- Carries a drone's radio and gives off its 3 W to the outside air.
- It lies in a pocket of the plastic body: 80.3 mm long, 21.3 mm wide, 5.2 mm deep. A folded arm lies over the pocket, so nothing may stand above its mouth.
- Datum: the middle of the pocket's floor, x along its length.
- Body: M2 threaded inserts at x = ±36 mm, level with the floor.
- Radio: 48 x 19 mm face, level with the floor, with M2 threads at x = ±18 mm. It enters through a window in that floor, together with this part.
- Screw heads are 4 mm across and 1.6 mm high.
- Air: rotor wash in flight, still air on the ground. The pocket's length stands upright, along the wash.
- 120 a year.

Three watts is little, but a smooth plate of this size offers only 17 cm². Fins are needed, inside a depth of 5.2 mm.

The part is milled from 6061 flat bar, 80 by 21 by 5.2 mm. The base is 1.2 mm thick, and six fins stand 4 mm high and 1 mm thick along its length. The gaps are 3 mm wide, open to a plain cutter from end to end. Walls, tops and gap floors add up to about 47 cm², with the screws' spots taken off. I estimate 17 K over the air in flight, still to be measured.

On the ground the sink as drawn can't carry the full 3 W for long. In still air the warm layer is thicker than the gaps, so little more than the 17 cm² face counts. At 17 W/m²K, about half of it radiation, the rise is 3 / (0.0017 x 17), or about 100 K: too hot for the radio and for fingers. On the ground the radio must therefore be throttled to 1 W. It can't be switched off there, since it stops the motors from afar. At 1 W and 13 W/m²K the rise is about 45 K, also still to be measured. In air of 25 °C that makes 70 °C, still too hot for fingers: keep them off the fins until the sink has cooled.

Four 2.2 mm holes lie on the middle line: the inner pair for the radio, the outer pair for the body. Round each, a 6 mm spot is cut down to the base, so that the heads sit below the fins' tops. The back is faced flat for heat paste, and black anodising helps it radiate on the ground.

CAD program (CadQuery, mm):

```python
"""Heat sink. Carries the radio on its back, with heat paste; its fins lie in the rotors' wash. Origin: the middle of that back."""

import cadquery as cq

SINK_L = 80
SINK_BASE = 1.2
SINK_H = 5.2
FINS, FIN_T, FIN_PITCH = 6, 1, 4
SINK_HALF = ((FINS - 1) * FIN_PITCH + FIN_T) / 2
SINK_SCREW_X, RADIO_SCREW_X, SINK_SPOT_D = 36, 18, 6
M2_HOLE = 2.2

SINK_HOLES = [(x, 0) for reach in (RADIO_SCREW_X, SINK_SCREW_X) for x in (-reach, reach)]

sink = (
    cq.Workplane("XY")
    .box(SINK_L, 2 * SINK_HALF, SINK_BASE, centered=(True, True, False))
    .faces(">Z")
    .workplane(origin=(0, 0, 0))
    .rarray(SINK_L, FIN_PITCH, 1, FINS)
    .rect(SINK_L, FIN_T)
    .extrude(SINK_H - SINK_BASE)
    .faces(">Z")
    .workplane(origin=(0, 0, 0))
    .pushPoints(SINK_HOLES)
    .cboreHole(M2_HOLE, SINK_SPOT_D, SINK_H - SINK_BASE)
)

result = sink
```
